We need a removable cover over the electronics of a small flying-wing drone. Datum: x from the centre line, y aft from the nose, z up from the body's seam.

The opening runs from y 98.7 to 254.3. Its half width grows from 39.8 to 55.3 mm, its corners have a 12.3 mm radius, and its walls open upward at 2 degrees. The cover rests on a ledge 6 mm wide at z 21. The body's back, which the cover continues, is 40 mm high at y 98, 45.5 at 159 and 38.5 at 240.

Four load sleeves, 4.8 mm across and 3 mm long under 7 mm flanges, stand at z 21 on plastic screw anchors at (±29, 108.5) and (±46, 244). The anchors pass up through the foam ledge, and are glued under it by 13 mm flanges. A satellite receiver, 28 x 28 x 9 mm, hangs with its top at z 35, centred on y 128, and must see the sky.

People will lift the 20 N aircraft by this cover. Dry outdoor use; 3,000 a year.

The receiver must see the sky through the cover, which rules out metal and carbon. Moulded foam lets the signal through, weighs little, and gives the curved back in one shot.

The outline is 0.3 mm smaller than the opening all round, with the same 2 degrees of slope, so the cover lifts out freely and leaves the mould.

Underneath it is hollow. The crown is about 5 mm thick, and a 6 mm rim matches the ledge. Round each fixing the foam stays solid to a radius of 8 mm, because foam alone would crush under a screw. There a 4.84 mm hole and a 7.1 mm seat at z 24 take the sleeve, which carries the clamping force down to the anchor.

By itself the cover can't serve for lifting. It is smooth and flush, so a hand finds no hold. The aircraft balances at y 235, close to the rear fixings, so each rear sleeve would take 9.3 N of the 20 N. On the 20 mm² of foam under its flange that is 0.46 MPa, and moulded foam yields at some 0.3. So the cover has a carrying strap of 6 x 1 mm webbing, 160 mm long between the two rear screws, with an end clamped under each screw's head. The pull then goes through screws and anchors, and the loop is too short to reach the propellers. Each rear anchor takes 10 N, which its 13 mm flange spreads over some 114 mm² of the ledge, at 0.09 MPa.

Above the sleeves' flanges, from z 25.2, the two rear seats widen to 9 mm for the strap. Between a 4.2 mm screw head and a 7.1 mm seat, only 3.5 mm of the webbing's 6 mm width would pass flat; now 6.5 mm does.

The inside of the crown is curved, so a flat pad of 30 x 30 mm comes down to z 35. It gives the receiver a level face to stick to, with 1 mm to spare on each side.

The model, in FreeCAD:

```python
"""Front cover."""

import math
import FreeCAD as App
import Part
from FreeCAD import Vector

PYLON_X = 235                       # plane in which stub wing, pylon and outer wing meet
BODY_LENGTH = 422
TRAILING_Y, TRAILING_Z = 380, -8
SEAM_KNEE_Y = 288                   # behind this the seam of the shells falls to the trailing edge
SEAM_SLOPE = TRAILING_Z / (TRAILING_Y - SEAM_KNEE_Y)
EDGE_THICKNESS = 3                  # blunt trailing edge
MEAN_LINE_SLOPE, REFLEX_AT = 0.16, 0.7      # at the nose; fraction of the chord, for trim at 17 m/s
CREASE_X = 44                       # edge of the flat back
NOSE_OUTLINE = [(0, 0), (9, 0.4), (17, 1.5), (31, 7), (44, 20), (55, 43), (64, 78), (72.5, 120), (79.5, 159), (82, 167), (86, 173),
                (93, 177.2), (105, 180.2), (170, 192.3), (PYLON_X, 204.5)]
TAIL_OUTLINE = [(0, BODY_LENGTH), (9, 421.6), (18, 420), (35, 413.5), (54, 401), (65, 393.5), (79, 384), (92, 380.4), (105, TRAILING_Y), (PYLON_X, TRAILING_Y)]
BODY_ROWS = [(0, 0, -2, -6, 2, 0), (4, 25, 3.5, -13, 2.3, 0), (14, 39, 10.5, -40, 2.7, 0), (26, 48, 17, -61, 2.9, 0), (43, 55, 25, -67, 2.9, 0),
             (60, 59.8, 31, -67.5, 2.6, 0), (76, 63.5, 35.5, -66, 2.4, 0), (98, 68.2, 40, -57.5, 2.8, 0), (127, 73.8, 44, -55, 2.85, 0),
             (159, 79.5, 45.5, -52.5, 2.9, 0), (195, 87, 44, -50, 3, 0), (240, 91, 38.5, -48, 3.3, 1.5), (280, 89, 33, -47, 3.8, 4),
             (325, 84, 26, -45.5, 4.1, 4.5), (352, 80, 20.5, -41.5, 3.7, 4), (375, 74, 11, -32, 2.9, 3), (400, 62, -2, -21, 2.4, 1), (BODY_LENGTH, 40, -12.5, -14.5, 2, 0)]
NOSE_DROOP = [(0, -3.5), (20, -1.4), (44, 0), (60, 0)]     # (y, z) of the chine
CHINE_ROUND = [(0, 4.5), (30, 3.5), (55, 2), (80, 1.5)]     # (x, height of its rounding)
BACK_FULLNESS = 2.35
BLEND = 2.4                         # the lower, the wider the fillet between fuselage and wing
WING_THICKNESS = [(0, 5), (55, 5), (72, 13), (86, 25), (100, 26), (PYLON_X, 22)]   # (x, thickness)
FOAM = 5
FOAM_DRAFT = 2
ROOM_ROWS = [(30, 6, 9, 13), (70, 6, 9, 13), (115, FOAM, 7, 9.5), (225, FOAM, 7, 9.5), (285, FOAM, 8, 13), (BODY_LENGTH, FOAM, 8, 13)]
COVER_FRONT, COVER_REAR, COVER_HALVES, COVER_CORNER, COVER_SEAT = 99, 254, (39.5, 55), 12, 21
LEDGE_WIDTH, LEDGE_THICKNESS = 6, 5
COVER_SCREWS = [(side * x, y) for x, y in ((29, 108.5), (46, 244)) for side in (1, -1)]
SLEEVE_D = 4.8
SLEEVE_SHANK = 3
SLEEVE_FLANGE_D = 7
FLANGE = 1.2
STRAP_SEAT_D = 9                    # lets the carrying strap, 6 x 1, rise beside a rear screw's head
ANCHOR_FLANGE_D = 13
GPS_Y, GPS, GPS_PAD_Z = 128, (28, 28, 9), 35


def slope(degrees):
    return math.tan(math.radians(degrees))


def curve(table, column=1):
    """A smooth function through a table's rows that never overshoots them."""
    xs, ys = [r[0] for r in table], [r[column] for r in table]
    rates = [(d - c) / (b - a) for a, b, c, d in zip(xs, xs[1:], ys, ys[1:])]
    slopes = [rates[0], *(2 * p * q / (p + q) if p * q > 0 else 0 for p, q in zip(rates, rates[1:])), rates[-1]]

    def value(x):
        k = min(max(sum(a <= x for a in xs) - 1, 0), len(xs) - 2)
        h = xs[k + 1] - xs[k]
        t = min(max((x - xs[k]) / h, 0), 1)
        return (1 - t) ** 2 * ((1 + 2 * t) * ys[k] + t * h * slopes[k]) + t * t * ((3 - 2 * t) * ys[k + 1] + (t - 1) * h * slopes[k + 1])
    return value


leading_y, trailing_y, wing_thickness = curve(NOSE_OUTLINE), curve(TAIL_OUTLINE), curve(WING_THICKNESS)
half_width, back_z, keel_z, belly_fullness, flank_hollow = (curve(BODY_ROWS, k) for k in range(1, 6))
room_wall, room_over = curve(ROOM_ROWS, 1), curve(ROOM_ROWS, 3)
nose_droop, chine_round = curve(NOSE_DROOP), curve(CHINE_ROUND)


def seam_z(y):
    """Height of the seam between the body shells."""
    return max(y - SEAM_KNEE_Y, 0) * SEAM_SLOPE


def aerofoil(u, chord, thickness, fall):
    """Upper and lower height at the fraction u of the chord: NACA four-digit thickness on a reflexed mean line, with a blunt trailing edge."""
    half = 5 * thickness * (0.2969 * u ** 0.5 - 0.126 * u - 0.3516 * u ** 2 + 0.2843 * u ** 3 - 0.1036 * u ** 4) + EDGE_THICKNESS / 2 * u
    middle = MEAN_LINE_SLOPE * chord * u * (1 - u) * (1 - u / REFLEX_AT) - fall * u
    return middle + half, middle - half


def skin_z(x, y):
    """Upper and lower height of the centre body: fuselage and wing, blended."""
    x = abs(x)
    front, rear = leading_y(x), trailing_y(x)
    u = min(max((y - front) / (rear - front), 0), 1)
    share = (wing_thickness(x) - wing_thickness(0)) / (wing_thickness(PYLON_X) - wing_thickness(0))
    share = min(share, 1)
    base = nose_droop(y) + seam_z(rear) * u * share + seam_z(y) * (1 - share)
    wing = aerofoil(u, (rear - front) * share, wing_thickness(x), 0)
    across = min(x / max(half_width(y), 1e-3), 1)
    flank = max(x - CREASE_X, 0) / max(half_width(y) - CREASE_X, 1)
    nose = math.sqrt(1 - math.exp(-max(y - front, 0) / 3))
    ends, lip = nose * (1 - max(1 - (rear - y) / 14, 0) ** 2), nose * chine_round(x) * (1 - u) ** 4
    back = (back_z(y) - base) * (1 - across ** BACK_FULLNESS) - flank_hollow(y) * 4 * flank * max(1 - flank, 0)
    belly = (base - keel_z(y)) * (1 - across ** belly_fullness(y))
    blend = lambda a, b: (max(a * ends, 0) ** BLEND + abs(b) ** BLEND + lip ** BLEND) ** (1 / BLEND)
    return base + blend(back, wing[0]), base - blend(belly, wing[1])


def section_points(point, count):
    """From the trailing edge over the top, round the nose and back underneath; point(u, side) gives each."""
    spots = [(1 - math.cos(math.pi * 0.9 * k / count)) / (1 - math.cos(math.pi * 0.9)) for k in range(count + 1)]
    return [point(u, 0) for u in spots[:0:-1]] + [point(u, 1) for u in spots]


def spline(points):
    """A spline through the points, evenly parametrised."""
    bspline = Part.BSplineCurve()
    bspline.interpolate(Points=points, Parameters=[float(k) for k in range(len(points))])
    return bspline.toShape()


def section(points):
    """A wing section: one spline, closed by the blunt trailing edge."""
    return Part.Wire([spline(points), Part.makeLine(points[-1], points[0])])


def even_stations(points_at, start, end, count):
    """Stations whose sections lie equally far apart; a loft through uneven ones bulges."""
    fine = [start + (end - start) * k / 300 for k in range(301)]
    rows, run = [points_at(s) for s in fine], [0]
    for a, b in zip(rows, rows[1:]):
        run.append(run[-1] + sum((q - p).Length for p, q in zip(a, b)))
    station = curve(list(zip(run, fine)))
    return [station(run[-1] * k / count) for k in range(count + 1)]


def body_points(x, count=34):
    along = lambda u: leading_y(abs(x)) + u * (trailing_y(abs(x)) - leading_y(abs(x)))
    return section_points(lambda u, side: Vector(x, along(u), skin_z(x, along(u))[side]), count)


def symmetric_loft(points_at, stations):
    """Lofted past the centre line, so that it crosses it square, then halved and mirrored."""
    sections = [section(points_at(x)) for x in [-x for x in stations[6:0:-1]] + stations]
    loft = Part.makeLoft(sections, True, False, False, 8)
    half = loft.common(Part.makeBox(300, 500, 200, Vector(0, -50, -100)))
    return half.fuse(half.mirror(Vector(0, 0, 0), Vector(1, 0, 0)))


def body_skin():
    """Fuselage and stub wings, from rib to rib."""
    return symmetric_loft(body_points, even_stations(lambda x: body_points(x, 6), 0, PYLON_X, 36))


def peg(x, y, start, end, d, draft=0.0):
    """A round upright peg or hole, d across at its start and widening by the draft toward its end."""
    base, length = Vector(x, y, start), end - start
    return Part.makeCone(d / 2, d / 2 + length * slope(draft), length, base) if draft else Part.makeCylinder(d / 2, length, base)


def pad(x, y, start, end, size, draft=0.0):
    """The same with a rectangular section."""
    grow = 2 * (end - start) * slope(draft)
    wires = []
    for z, more in ((start, 0), (end, grow)):
        a, b = (size[0] + more) / 2, (size[1] + more) / 2
        wires.append(Part.makePolygon([Vector(x + i * a, y + j * b, z) for i, j in ((-1, -1), (1, -1), (1, 1), (-1, 1), (-1, -1))]))
    return Part.makeLoft(wires, True, True)


def hull_room(front, rear):
    """The room in the fuselage above the seam, a foam wall inside its skin."""
    def outline(y):
        half, base = half_width(y) - room_over(y), seam_z(y) - 0.7
        height = back_z(y) - room_wall(y) - base
        points = [Vector(half * u, y, base + height * (1 - abs(u) ** BACK_FULLNESS)) for u in (math.sin(k / 7) / math.sin(1) for k in range(-7, 8))]
        past = [points[-1], *(p - Vector(0, 0, 2) for p in (points[-1], points[0])), points[0]]
        return Part.Wire([spline(points), *Part.makePolygon(past).Edges])
    count = round((rear - front) / 14)
    return Part.makeLoft([outline(front + (rear - front) * k / count) for k in range(count + 1)], True, False, False, 8)


def cover_block():
    """The cover's outline with its rounded corners, widening upward by the draft."""
    front, rear = COVER_HALVES
    height = 32
    lean = math.atan((rear - front) / (COVER_REAR - COVER_FRONT))
    inset, shift = COVER_CORNER / math.cos(lean), COVER_CORNER * math.tan(lean)
    front_x, front_y = front + shift - inset, COVER_FRONT + COVER_CORNER
    rear_x, rear_y = rear - shift - inset, COVER_REAR - COVER_CORNER
    lean = math.degrees(lean)
    # Centre of each corner's rounding, and the angles between which it runs
    corners = [(front_x, front_y, -90, -lean), (rear_x, rear_y, -lean, 90),
               (-rear_x, rear_y, 90, 180 + lean), (-front_x, front_y, 180 + lean, 270)]

    def rim(x, y, angle, rise):
        r, a = COVER_CORNER + rise * slope(FOAM_DRAFT), math.radians(angle)
        return Vector(x + r * math.cos(a), y + r * math.sin(a), COVER_SEAT + rise)

    faces, bottom, top = [], [], []
    for (x, y, start, end), following in zip(corners, corners[1:] + corners[:1]):
        low, high = ([rim(x, y, angle, rise) for angle in (start, (start + end) / 2, end)] + [rim(following[0], following[1], end, rise)]
                     for rise in (0, height))
        faces.append(Part.makeLine(low[0], high[0]).revolve(Vector(x, y, 0), Vector(0, 0, 1), end - start))
        faces.append(Part.Face(Part.makePolygon([low[2], low[3], high[3], high[2], low[2]])))
        for edges, p in ((bottom, low), (top, high)):
            edges += [Part.Arc(p[0], p[1], p[2]).toShape(), Part.makeLine(p[2], p[3])]
    faces += [Part.Face(Part.Wire(bottom)), Part.Face(Part.Wire(top))]
    shell = Part.makeShell(faces)
    shell.sewShape()
    return Part.makeSolid(shell)


def cover_opening():
    """Inside the cover's ledge, and round the pads of its screws."""
    front, rear = (half - LEDGE_WIDTH for half in COVER_HALVES)
    front_y, rear_y = COVER_FRONT + LEDGE_WIDTH, COVER_REAR - LEDGE_WIDTH
    z = COVER_SEAT - LEDGE_THICKNESS - 1
    # The pads of the screws take up its corners
    outline = Part.makePolygon([Vector(-front, front_y, z), Vector(front, front_y, z), Vector(rear, rear_y, z), Vector(-rear, rear_y, z), Vector(-front, front_y, z)])
    opening = Part.Face(outline).extrude(Vector(0, 0, 35))
    for x, y in COVER_SCREWS[::2]:
        screw_pad = peg(x, y, z - 1, z + 36, ANCHOR_FLANGE_D + 3)
        opening = opening.cut(screw_pad).cut(screw_pad.mirror(Vector(0, 0, 0), Vector(1, 0, 0)))
    return opening


def cover_skin():
    """The body's skin within the cover's outline, with the seats of the cover's sleeves and of its carrying strap."""
    skin = body_skin().common(cover_block())
    skin = skin.cut([peg(*at, COVER_SEAT + SLEEVE_SHANK, 50, SLEEVE_FLANGE_D + 0.1, 1) for at in COVER_SCREWS])
    skin = skin.cut([peg(*at, COVER_SEAT - 1, 50, SLEEVE_D + 0.04) for at in COVER_SCREWS])
    # The strap's ends lie on the flanges of the two rear sleeves
    return skin.cut([peg(*at, COVER_SEAT + SLEEVE_SHANK + FLANGE, 50, STRAP_SEAT_D, 1) for at in COVER_SCREWS[2:]])


def cover_room():
    """Hollow underneath, with a flat pad for the satellite receiver."""
    room = hull_room(COVER_FRONT, COVER_REAR).common(cover_opening())
    return room.cut(pad(0, GPS_Y, GPS_PAD_Z, 50, (GPS[0] + 2, GPS[1] + 2), FOAM_DRAFT))


result = cover_skin().cut(cover_room())
Part.show(result)
```
